At a welding gun's terminal one M12 bolt squeezes two copper lugs of opposite pole onto a cable tongue. The bolt must not join the poles. A sleeve, 16 mm across, already insulates its shank and ends 2.8 mm outside each lug's outer face. What is missing is insulation between each lug and the steel washer that presses on it.

The steel washer is 30 mm across with a 13 mm hole. Each lug is 32 mm wide with a round end, centred on the bolt. Allow 15 kN of bolt tension, since 10 kA needs a firm contact, and room for 36 mm across. The voltage is 12 V. The terminal is undone whenever the cable is changed. Two go into each gun, 300 a year.

The bolt's full tension passes through this ring, so it has to be hard as well as insulating. Phenolic laminate is both, and is turned from rod.

The ring is 3 mm thick. The sleeve stands 2.8 mm out of the lug, so 3 mm just keeps the steel washer off the sleeve's end, and the tension goes into the lugs. The bore is 16.25 mm, to slide over the sleeve. There is then no straight gap between bolt and copper.

The outside is 32 mm, as wide as the lug and 1 mm beyond the steel washer all round. The steel presses on 499 mm², so 15 kN makes 30 MPa.

The model, in CadQuery:

```python
"""Pole washer."""

import cadquery as cq

FIBRE_T = 3
STUD_HOLE = 16.25
POLE_WASHER_D = 32

bore = STUD_HOLE
d = POLE_WASHER_D
thickness = FIBRE_T

result = cq.Workplane("XY").circle(d / 2).circle(bore / 2).extrude(thickness)
```
